Please design the piece that holds a blower's rotor cup on its shaft, true and for good. Measure z from the front bearing's face toward the cup.
- Bearing, size 608: the turning inner ring is 12.5 mm across, and the fixed outer ring starts at 12.7 mm. A spring pulls the piece against the inner ring with 25 N.
- Bearing tube: fixed, 22 mm bore, reaching to z = 5. Keep dust from the bearing here without rubbing.
- Cup: 2 mm mild steel. Its crown stays unpierced at the middle and has a flat seat inside, 21.05 mm across, at z = 18.
- Shaft: 7.978 to 7.987 mm, pushed in from the bearing's side as far as the crown.
- Stator: leaves 30 mm across beyond the tube.

The rotor weighs 0.8 kg and turns at 2,880 rpm. Drive torque goes from cup to wheel and bypasses this piece. Air is -25 to +50 °C. We build 20,000 blowers a year, with one in each.

Running true decides how this is made. It is turned from S235 bar, with outside, nose and reamed bore cut in one chucking so that they share an axis. The foot is faced afterwards.

The crown stays closed, so no screw or rivet can pass through its middle. The 21 mm foot sits in the 21.05 mm seat, which at nominal size centres it within 0.025 mm, and is laser welded round its edge. Low-carbon S235 welds to the cup without turning brittle.

The bore is 7.95 mm H7, at most 7.965 mm, so even the thinnest shaft is 7.978 - 7.965 = 0.013 mm oversize and grips. A grip 17 mm long, over twice the shaft's diameter, keeps the cup square to it. A 0.5 mm countersink at the nose leads the shaft in.

The nose is 12 mm across and 1 mm high, so it bears on the inner ring and misses the outer. Behind it the 21 mm body runs 4 mm deep in the tube's mouth. The 0.5 mm gap all round hinders dust and touches nothing.

The model, in build123d:

```python
"""Hub. Laser welded in its seat in the crown. Its nose bears on the front inner ring; its body runs in the bearing tube's mouth as a gap seal."""

from build123d import *

CUP_AT = 23.5
CUP_T = 2
HUB_D = 21
HUB_NOSE_D = 12
HUB_NOSE = 1
HUB_BORE = 7.95
HUB_SEAT = 0.5
CHAMFER = 0.5
BEARING_W = 7
FRONT_BEARING_AT = -3
HUB_AT = FRONT_BEARING_AT + BEARING_W
HUB_L = CUP_AT - CUP_T + HUB_SEAT - HUB_AT
ON_FLOOR = (Align.CENTER, Align.CENTER, Align.MIN)

with BuildPart() as hub:
    for d, z in ((HUB_NOSE_D, 0), (HUB_D, HUB_NOSE)):
        with Locations((0, 0, z)):
            Cylinder(d / 2, HUB_L - z, align=ON_FLOOR)
    with Locations(Rot(X=180)):
        CounterSinkHole(HUB_BORE / 2, HUB_BORE / 2 + CHAMFER, counter_sink_angle=90)

result = hub.part
```
